A removable support on an incubator's right wall carries one side of a sliding wire shelf, and hangs without tools in two upright rails. From the rails' faces and the midpoint between their slots, the slots lie 145 mm to front and rear, 11 mm wide and 16 mm high with a central 4 x 24 mm keyway, in 1 mm sheet with 9 mm free behind, repeated every 42.5 mm upward; the shelf's 8 mm side rod runs 7 mm in, its underside 20 mm below the slots' centres, with an 8 mm pin across its top from 4 to 18 mm in, and a 5 mm wire stop hanging 2.5 mm below it, 21 mm in. Drawn 220 mm, the 100 N shelf has its centre 199 mm, its pins 29 mm and its stop's front 122 mm ahead of the midpoint; 1,600 supports a year must stand autoclaving at 121 °C.

A drawn shelf tips, so the support must hold its tail down as well as carry it. It is a channel 264 mm long, folded from 1.5 mm 304, which can be autoclaved.

The shelf's centre comes 67 mm ahead of the channel's front end, its pins 103 mm behind it. Each side's pin lifts with 50 x 67 / 103 = 33 N, and the ledge's front end carries 83 N. If 20 mm of ledge bears this, it sees 83 x 5.5 / (20 x 1.5² / 6) = 61 MPa. A 10 mm lip lies 17 mm above the ledge, 1 mm over the pin.

The rear hook's 23 mm head enters the keyway and slides 4 mm back, where it can neither rise nor leave. The front hook then drops into its keyway's lower notch. Heels below the hooks lean on the rails.

An ear at the front meets the shelf's stop; lifting the shelf's front clears it. At 39.5 mm high, supports fit in neighbouring slots.

The model, in OpenSCAD:

```openscad
// Runner right. x = 0 is the rails' faces, with the chamber towards -x; y = 0 is the midpoint
// between the slots, with the rear towards +y; z = 0 is the ledge's top, 20 mm below the slots' centres.

$fn = 96;

STIFF = 1.5;
RAIL_Y = [70, 360];
SLOT_H = 16;
HOOK_Z = 12;
NOTCH = 4;
SHIFT = 4;
LEDGE = 132;
EAR = 10;
ROD = 8;

t = STIFF;
high = 2 * ROD + 1;
play = 0.5;
reach = (RAIL_Y[1] - RAIL_Y[0] + t) / 2;
root = LEDGE + 2;
low = HOOK_Z - NOTCH;
top = HOOK_Z + SLOT_H - play;
eps = 0.01;

// Points of a quarter arc about c, from angle a to angle b.
function arc(c, r, a, b) =
    let (n = $fn / 4)
    [for (i = [0 : n]) c + r * [cos(a + (b - a) * i / n), sin(a + (b - a) * i / n)]];

module block(xs, ys, zs) {
    translate([xs[0], ys[0], zs[0]])
        cube([xs[1] - xs[0], ys[1] - ys[0], zs[1] - zs[0]]);
}

// Sheet channel with inside bend radius t, open towards +x.
module channel() {
    upper = [2 * t, high - t];
    lower = [2 * t, t];
    translate([0, LEDGE, 0])
        rotate([90, 0, 0])
            linear_extrude(2 * LEDGE)
                polygon(concat(
                    [[10, high + t]],
                    arc(upper, 2 * t, 90, 180),
                    arc(lower, 2 * t, 180, 270),
                    [[14, -t], [14, 0]],
                    arc(lower, t, 270, 180),
                    arc(upper, t, 180, 90),
                    [[10, high]]
                ));
}

// Hook at the +y end: a heel, a bent neck and a head taller than the neck (a T at the rear, only downward at the front).
module hook(y, neck, head) {
    bend = [-t, y - 2 * t];
    block([0, t], [root, y - 2 * t - 1], [-8, HOOK_Z + eps]); // a heel leans on the rail
    translate([0, 0, neck[0]])
        linear_extrude(neck[1] - neck[0])
            polygon(concat(
                [[t, root]],
                arc(bend, 2 * t, 0, 90),
                [[-8, y], [-8, y - t]],
                arc(bend, t, 90, 0),
                [[0, root]]
            ));
    block([-8, -t - 0.1], [y - t, y], head);
}

// The left channel. Its lip keeps the drawn shelf level, and the ear on its ledge stops it.
// The rear hook's T passes the keyway and slides back, where it can neither rise nor leave;
// the front hook then drops into its notch.
module runner() {
    channel();
    block([14 - eps, 26], [-LEDGE, EAR - LEDGE], [-t, 0]);
    block([0, t], [-root - eps, root + eps], [t + 1, high - t - 1]);
    mirror([0, 1, 0])
        hook(reach, [low, low + 8], [low - NOTCH, low + 8]);
    hook(reach + SHIFT, [HOOK_Z, top], [low + play, top + NOTCH]);
}

mirror([1, 0, 0]) runner();
```
